A drying oven's 1.2 mm sheet-steel front carries a 14 kg vacuum chamber and, beside it, the door's hinge block; we need a part behind that sheet to tie the two together when someone leans on the open door with 100 N, up to 329 mm in front of the sheet. Measured from the chamber's axis, it shares four M6 screws on a 266 mm circle at 45°, two M8 hinge screws 188 and 158 mm to the left and 44 mm below, and a 4 mm dowel 175 mm left and 57 mm below, and it must leave free the sheet's opening, 250 mm across with an 88 mm wide channel at the top reaching 137 mm. The cabinet's side wall is 208 mm to the left, other flanges lie 190 mm away to the right, above and below, the place is dry and indoors, and 200 are needed a year.

The door's load tips the hinge block with 100 N x 0.329 m = 33 Nm, plus the door's own weight, and thin sheet would flex round the screws. A flat 3 mm plate is (3/1.2)³ = 16 times as stiff in bending as the sheet in front of it.

It is laser cut from S355 in one piece, welded behind the front and coated with it. A ring of 155 mm radius surrounds the chamber opening and leaves 18 mm of plate even above the channel. A 120 x 160 mm rectangle merges with the ring on the left and takes the hinge screws, so the load goes straight from hinge to chamber flange. It ends 10.5 mm beyond the outer hinge hole, and about 6 mm short of the side wall.

The holes give the screws play: 6.6 mm for M6 and 9 mm for M8. The dowel's hole is 4.3 mm.

CAD program (build123d, mm):

```python
"""Doubler."""

from build123d import *

HEIGHT = 425
FOOT_H = 48
AXIS_Z = FOOT_H + HEIGHT / 2
DOUBLER_R = 155
DOUBLER_T = 3
MOUTH_R, CHANNEL_R, CHANNEL_W = 125, 137, 88  # heater clamps, leads and sensors lie in a channel along the chamber's top
FLANGE_D = 284
FLANGE_BOLTS = PolarLocations(133, 4, 45)
HINGE_R = 153
LUG_SEAT = 23
BLOCK_H = 48
THRUST_T = 1
BLOCK_Z = AXIS_Z - LUG_SEAT - THRUST_T - BLOCK_H / 2
BLOCK_DOWEL = (-22, -9)
BLOCK_BOLTS = [(-35, 4), (-5, 4)]


def mouth_outline(grow=0):  # lets the chamber pass with its heaters on
    with BuildSketch() as outline:
        Rectangle(CHANNEL_W + 2 * grow, FLANGE_D, align=(Align.CENTER, Align.MIN))
        Circle(CHANNEL_R + grow, mode=Mode.INTERSECT)
        Circle(MOUTH_R + grow)
    return outline.sketch


def chamber_opening():
    with BuildSketch() as opening:
        add(mouth_outline())
        with FLANGE_BOLTS:
            Circle(6.6 / 2)
    return opening.sketch


def hinge_holes():
    with BuildSketch() as holes:
        with Locations((-HINGE_R, BLOCK_Z - AXIS_Z)):
            with Locations(BLOCK_BOLTS):
                Circle(9 / 2)
            with Locations(BLOCK_DOWEL):
                Circle(4.3 / 2)
    return holes.sketch


opening, hinge = chamber_opening(), hinge_holes()
with BuildPart() as doubler:
    with BuildSketch():
        Circle(DOUBLER_R)
        with Locations((-HINGE_R + 10, BLOCK_Z - AXIS_Z + 20)):
            RectangleRounded(120, 160, 6)
        add([opening, hinge], mode=Mode.SUBTRACT)
    extrude(amount=DOUBLER_T)

result = doubler.part
```
